We need the floor of a benchtop chiller cabinet, 2,000 a year. It carries the whole machine, about 56 kg with liquid and a parked flask, on four rubber feet.

Datum: middle of the underside, x forward, z up, in mm.
- Feet: M4 screws from below at (±195, ±178).
- Compressor, 10.5 kg: four M6 studs at x -151 and -29, y -146.5 and 56.5.
- Condenser: M4 screws from below at x 138 and 180, y ±150.
- Valve: M4 screws from below at x -26 and -8, y 174.
- Side panels, inner faces 387.4 apart: one M4 screw each at x 204, z 8.5.
- Rear panel, inner face at x -212.1: M4 screws at y 0 and ±140, z 8.5.
- Front returns of the side panels: inner face at x 212.1.
- An air filter stands on the front edge at z 16. Nothing may rise above that.

The air is dry to damp, with some drips.

The floor has to spread about 550 N to four feet and give the panels something to screw to. I fold a shallow tray from 1.5 mm galvanised sheet, 424.2 × 387.4 mm, so that its walls meet the panels' inner faces. The rim is 16 mm high all round. It stiffens the floor, takes the panel screws and gives the filter its ledge.

It is turret-punched and folded on a brake. The four corners stay open, so no seam needs welding and each wall folds freely.

Screws that enter the pan itself need more thread than 1.5 mm of sheet gives. Nine extruded collars, tapped M4, add 1.2 mm. That makes 2.7 mm, nearly four threads. Four take the feet and five the panels.

The condenser and valve screws only pass through, so they get 4.8 mm clearance holes. The compressor studs are pressed into 6 mm holes. Zinc protects the sheet without a paint line.

The model, in OpenSCAD:

```openscad
// Base pan.

$fn = 96;

eps = 0.01;
BOTH = [-1, 1];
T = 1.2;      // sheet gauges
HEAVY = 1.5;
M4_CLEAR = 4.8;
COLLAR_H = 1.2;
COVER_GAP = 0.4;  // room for the powder coat and the scatter of the bends
DECK_W = 393;
CASE_X = 213.3;
CASE_Y = DECK_W / 2 - T - COVER_GAP;
FOOT_H = 13;
BASE_RIM = 16;
CORE_Y = 139;
LINE_Y = 174;
BASE_AT = [0, 0, FOOT_H];
COMPRESSOR_AT = [-90, -45];
VALVE_AT = [-17, LINE_Y];

// each spot is a point, its z taken from the bench under the feet, and the way that the screw head or stud points
FEET = [for (i = BOTH, j = BOTH) [[195 * i, 178 * j, FOOT_H], [0, 0, -1]]];
SIDE_SCREWS = [for (s = BOTH) [[204, s * CASE_Y, 21.5], [0, s, 0]]];
REAR_SCREWS = [for (y = [-140, 0, 140]) [[-CASE_X, y, 21.5], [-1, 0, 0]]];
CORE_SCREWS = [for (s = BOTH, x = [138, 180]) [[x, s * (CORE_Y + 11), FOOT_H], [0, 0, -1]]];
VALVE_SCREWS = [for (s = BOTH) [[VALVE_AT.x + 9 * s, LINE_Y, FOOT_H], [0, 0, -1]]];
MOUNTS = [for (i = BOTH, j = BOTH)
    [[COMPRESSOR_AT.x + 61 * i, COMPRESSOR_AT.y + 101.5 * j, FOOT_H], [0, 0, 1]]];

module pegs(spots, d, start, end) {
    for (spot = spots) {
        way = spot[1];
        translate(spot[0])
            rotate([0, acos(way.z), atan2(way.y, way.x)])
                translate([0, 0, start])
                    cylinder(d = d, h = end - start);
    }
}

module holes(spots, d = M4_CLEAR, start = -3, end = 3) {
    pegs(spots, d, start - eps, end + eps);
}

// Extruded collars in a sheet that lies so far under the screw heads.
module collars(spots, t, under = 0) {
    pegs(spots, 4 + t, -under - t - COLLAR_H, -under - t / 2);
}

// The tapped M4 holes through the collars, drawn plain at the thread's full 4 mm.
module collar_holes(spots, t, under = 0) {
    holes(spots, 4, -under - t - COLLAR_H, -under);
}

// An upright outline with rounded lower corners.
module cup(width, height, r) {
    hull() {
        for (s = BOTH)
            translate([s * (width / 2 - r), r])
                circle(r);
        translate([-width / 2, r])
            square([width, height - r]);
    }
}

// Section of a sheet with a bend and a leg at both ends.
module channel(width, height, t, r) {
    difference() {
        cup(width, height, r + t);
        translate([0, t])
            cup(width - 2 * t, height, r);
    }
}

// A folded sheet by its outside sizes, with open corners.
module tray(length, width, t, height, r) {
    rotate([90, 0, 0])
        linear_extrude(width - 2 * (r + t), center = true)
            channel(length, height, t, r);
    rotate([90, 0, 90])
        linear_extrude(length - 2 * (r + t), center = true)
            channel(width, height, t, r);
}

difference() {
    union() {
        tray(2 * (CASE_X - T), 2 * (CASE_Y - T), HEAVY, BASE_RIM, HEAVY);
        translate(-BASE_AT) {
            collars(FEET, HEAVY);
            collars(concat(SIDE_SCREWS, REAR_SCREWS), HEAVY, T);
        }
    }
    translate(-BASE_AT) {
        collar_holes(FEET, HEAVY);
        collar_holes(concat(SIDE_SCREWS, REAR_SCREWS), HEAVY, T);
        holes(concat(CORE_SCREWS, VALVE_SCREWS));
        holes(MOUNTS, 6);
    }
}
```
